A trolley draws its current from a conductor rail that runs above it. The collector with its sprung brushes has to ride at the right height, and this part holds it there.

- Below: the flat top of the trolley's wheel box, 6 mm mild steel sheet, 100 mm wide. This is the datum.
- Above: a 6 mm mild steel plate that carries the collector; its underside is 436 mm above the datum. It has a 10 mm vent hole in line with the middle of this part.
- The collector weighs 0.45 kg. Its brushes drag with an allowance of 50 N along the rail, about 500 mm above the datum, in both directions.
- The top should move less than 1 mm under that drag.

Indoor air, damp and dusty. 150 a year.

This is a short post with a small load at its head, so stiffness and easy welding count. A square tube of S235, 40 × 40 × 2 mm, is sawn to 436 mm and welded at both ends. Nothing else is done to it before it is powder-coated with the trolley. The hole in the plate above lets the hot air out while it is welded and cured, so the tube needs none of its own.

The drag gives 50 N × 500 mm = 25 N m at the foot, about 7 MPa in the tube. The tube itself bends some 0.15 mm at its head, which leaves most of the 1 mm for the sheet below. The square section sits flat on the sheet with 30 mm to spare on either side, so there is room to weld all round. Flat bar would bend easily in one direction, while the tube is equally stiff both ways.

The model, in CadQuery:

```python
"""Mast."""

import cadquery as cq


def box_section(w, h, wall, length):
    """Cold-formed hollow section, EN 10219."""
    outer = cq.Workplane("XY").rect(w, h).extrude(length).edges("|Z").fillet(2 * wall)
    inner = (
        cq.Workplane("XY")
        .rect(w - 2 * wall, h - 2 * wall)
        .extrude(length)
        .edges("|Z")
        .fillet(wall)
    )
    return outer.cut(inner)


WHEEL_D = 125
RAIL_Z = 3790
RAIL_D = 60.3
TRUSS_H = 830
TROLLEY_AXLE_Z = RAIL_Z + RAIL_D / 2 + WHEEL_D / 2
CONDUCTOR = (44, 60)
CONDUCTOR_TAB = 70
COLLECTOR_H = 40
CONDUCTOR_GAP = 8
BRIDGE_CONDUCTOR_Z = RAIL_Z + TRUSS_H - CONDUCTOR[1] - CONDUCTOR_TAB
CARRIAGE_TOP = 117
MAST, MAST_PLATE_T = (40, 40, 2), 6
MAST_LONG = BRIDGE_CONDUCTOR_Z - CONDUCTOR_GAP - COLLECTOR_H - MAST_PLATE_T - TROLLEY_AXLE_Z - CARRIAGE_TOP

result = box_section(*MAST, MAST_LONG)
```
